- Stands between the air plant in a backpack and the wearer's back, under 8 mm of foam, which is 192 mm wide and has a slot 24 mm wide over the spine.
- Datum: the pack's centreline, at the height of the two lower supports. All supports end in one plane.
- Supports, for 3.5 mm tapping screws: 104 mm to either side at height 0; 68 mm to the left at 107; 104 mm to the right at 210.
- Air tank: 104 mm in diameter, upright, 75 mm to the right, 3.5 mm behind the plane. Its lower end rounds off at a radius of 38 mm from 21 mm below the datum.
- A hot hose climbs 4 mm to the right of the centreline.
- The plate must be light, with no edge in the back.
- 10 a year, without moulds.

I want a stiff, light sheet that keeps heat off the wearer. Plywood of 4 mm does that. A single 4 mm sheet would be apt to crack at the lower edge's radius of 40 mm, even steamed. So the plate is glued up over a simple form from four sheets of 1 mm birch plywood, which bend cold to that radius with their face grain across the plate. They are laser cut beforehand, without tooling, and lined up by their screw holes; the lower edge is then sanded flush. The plate is 224 mm wide, enough to take the outer screws 8 mm inside its edges. A flat lower edge would dig into the back over the tank's end. So from 21 mm below the datum it curls away at a radius of 40 mm through 45 degrees, following the tank's rounded end. The upper corners are rounded to 25 mm and the lower to 10. Sixteen holes of 31 mm save weight. They leave a strip 45 mm wide whole in the middle, between the hot hose and the wearer. Paint seals the wood against sweat.

The model, in CadQuery:

```python
"""Back plate: x runs to the wearer's left, y up from 135 mm below the datum, and z from the supports' plane towards the wearer."""

import math
import cadquery as cq

CLAMP_UPS = (135, 345)
BACK_T = 4
BACK_W = 224
BACK_TOP = 362
BACK_CORNER = 25
SKIRT_FROM, SKIRT_R, SKIRT_ANGLE, SKIRT_FLAT, SKIRT_CORNER = 114, 40, 45, 12, 10  # its lower edge curls round the tank's end
BACK_HOLE_D, BACK_HOLES = 31, [(y, up) for y in (-78, -38, 38, 78) for up in (168, 208, 276, 316)]  # save weight, clear of the hot hose
BRIDGE_UP = 242
BRIDGE_LEGS = (-122, -68)
BACK_SCREW_Y = 104
TAPPING_CLEAR = 4
POST_AT = (-BACK_SCREW_Y, CLAMP_UPS[0])
BACK_SCREWS = [(BRIDGE_LEGS[1], BRIDGE_UP), POST_AT, *[(BACK_SCREW_Y, up) for up in CLAMP_UPS]]


def make_back_layer(width, under, thickness):
    """A sheet with a curled lower edge, lying this far over the supports' plane."""
    turn = math.radians(SKIRT_ANGLE)
    inner = SKIRT_R + under
    outer = inner + thickness

    def on(r, angle, flat=0):
        return (
            SKIRT_FROM - r * math.sin(angle) - flat * math.cos(angle),
            r * math.cos(angle) - SKIRT_R - flat * math.sin(angle),
        )

    return (
        cq.Workplane("YZ")
        .moveTo(BACK_TOP, under + thickness)
        .lineTo(*on(outer, 0))
        .threePointArc(on(outer, turn / 2), on(outer, turn))
        .lineTo(*on(outer, turn, SKIRT_FLAT))
        .lineTo(*on(inner, turn, SKIRT_FLAT))
        .lineTo(*on(inner, turn))
        .threePointArc(on(inner, turn / 2), on(inner, 0))
        .lineTo(BACK_TOP, under)
        .close()
        .extrude(width / 2, both=True)
        .edges("|Z")
        .fillet(BACK_CORNER)
        .edges(cq.selectors.ParallelDirSelector(cq.Vector(0, -math.sin(turn), math.cos(turn))))
        .fillet(SKIRT_CORNER)
    )


plate = make_back_layer(BACK_W, 0, BACK_T)
for d, spots in ((TAPPING_CLEAR, BACK_SCREWS), (BACK_HOLE_D, BACK_HOLES)):
    plate = plate.cut(
        cq.Workplane("XY").pushPoints([(-y, up) for y, up in spots]).circle(d / 2).extrude(BACK_T)
    )

result = plate
```
